Each end of a robot arm's joint barrel needs a cap that holds the output shaft's bearing in line with the one at the far end. From the middle of the joint, the barrel ends at 38.5 mm; it is 41 mm outside with a 36 mm bore, and its end may be machined to suit. The sealed bearing, 15 × 24 × 5 mm, sits against a shaft shoulder at 33 mm, and the 15 mm shaft runs on outward through the cap. A link bar turns with the shaft from 41 mm outward. A sideways push on the gripper loads the bearing with 350 N. The joint works in rain and is opened for service. 800 caps are made a year.

The barrel's wall is only 2.5 mm, so there is no room for screws round the bearing. The cap itself screws in, by a 37 × 1 mm thread turned in one setting with the bearing seat.

A thread centres poorly, and two bearings must line up. Next to the flange I therefore add a plain pilot of 37.46 mm, for a 37.5 mm recess in the barrel's mouth. The flange, 40 mm across, stops on the end face and finishes at 40.5 mm, half a millimetre short of the link bar.

The 24 mm seat ends at 38.1 mm, which leaves the bearing 0.1 mm of float, so that stacked tolerances cannot squeeze it. A 20 mm relief behind it keeps the inner ring free. The shaft passes through a 15.4 mm hole, and the bearing's own seal stops the rain that follows the shaft. That seal closes only the gap at the shaft: by themselves, the cap's thread and the sliding fit round the bearing's outer ring would both let rain creep in. At each assembly I therefore have the cap's thread coated with a soft, removable sealant, and the seat and its relief filled with water-resistant grease, whose surplus leaves by the shaft's hole. Each service that opens the joint must clean off both and renew them.

Two blind 3 mm holes take a pin spanner. 6061 is ample for 350 N, and anodising protects it.

The model, in CadQuery:

```python
"""Joint cap. Screws into an end of a barrel, where its pilot centres it, and holds the output bearing."""

import cadquery as cq

BEARINGS = {"684": (4, 9, 4), "688": (8, 16, 5), "698": (8, 19, 6), "6802": (15, 24, 5), "6804": (20, 32, 7), "6901": (12, 24, 6),
            "6902": (15, 28, 7), "6904": (20, 37, 9), "6905": (25, 42, 9)}  # all with rubber seals
END_FLOAT = 0.1  # keeps stacked tolerances from squeezing a bearing
LEAD_IN = 0.4
SLIP_FIT = 0.04
LINK_X = 41
BARREL_R = 20.5
BARREL_HALF = 38.5
CAP_THREAD = 37
CAP_THREAD_SPAN = (BARREL_HALF - 8, BARREL_HALF - 3.3)
CAP_PILOT = (37.5, 1.8)
JOINT_SHOULDER = 33

# Against rain, the seat and its relief are filled with grease at each assembly, and the thread gets a soft sealant
seat = JOINT_SHOULDER + BEARINGS["6802"][2] + END_FLOAT
bottom, thread_end = CAP_THREAD_SPAN
pilot_start = BARREL_HALF - CAP_PILOT[1]
top = LINK_X - 0.5

thread_r = CAP_THREAD / 2
relief_r = (CAP_THREAD - 1.5) / 2
pilot_r = (CAP_PILOT[0] - SLIP_FIT) / 2
flange_r = BARREL_R - 0.5
seat_r = BEARINGS["6802"][1] / 2
bore_r = 15.4 / 2

outside = [
    (thread_r - LEAD_IN, bottom),
    (thread_r, bottom + LEAD_IN),
    (thread_r, thread_end),
    (relief_r, thread_end),
    (relief_r, pilot_start),
    (pilot_r, pilot_start),
    (pilot_r, BARREL_HALF),
    (flange_r - LEAD_IN, BARREL_HALF),
    (flange_r, BARREL_HALF + LEAD_IN),
    (flange_r, top - LEAD_IN),
    (flange_r - LEAD_IN, top),
]
bore = [
    (bore_r + LEAD_IN, top),
    (bore_r, top - LEAD_IN),
    (bore_r, seat + 0.5 + LEAD_IN),
    (bore_r + LEAD_IN, seat + 0.5),
    (10, seat + 0.5),
    (10, seat),
    (seat_r, seat),
    (seat_r, bottom + LEAD_IN),
    (seat_r + LEAD_IN, bottom),
]

cap = (
    cq.Workplane("XZ")
    .polyline(outside + bore)
    .close()
    .revolve(360, (0, 0, 0), (0, 1, 0))
    .copyWorkplane(cq.Workplane("XY", origin=(0, 0, top)))
    .pushPoints([(14.8, 0), (-14.8, 0)])
    .hole(3, top - (BARREL_HALF - 1.5))  # for a pin spanner
)

result = cap
```
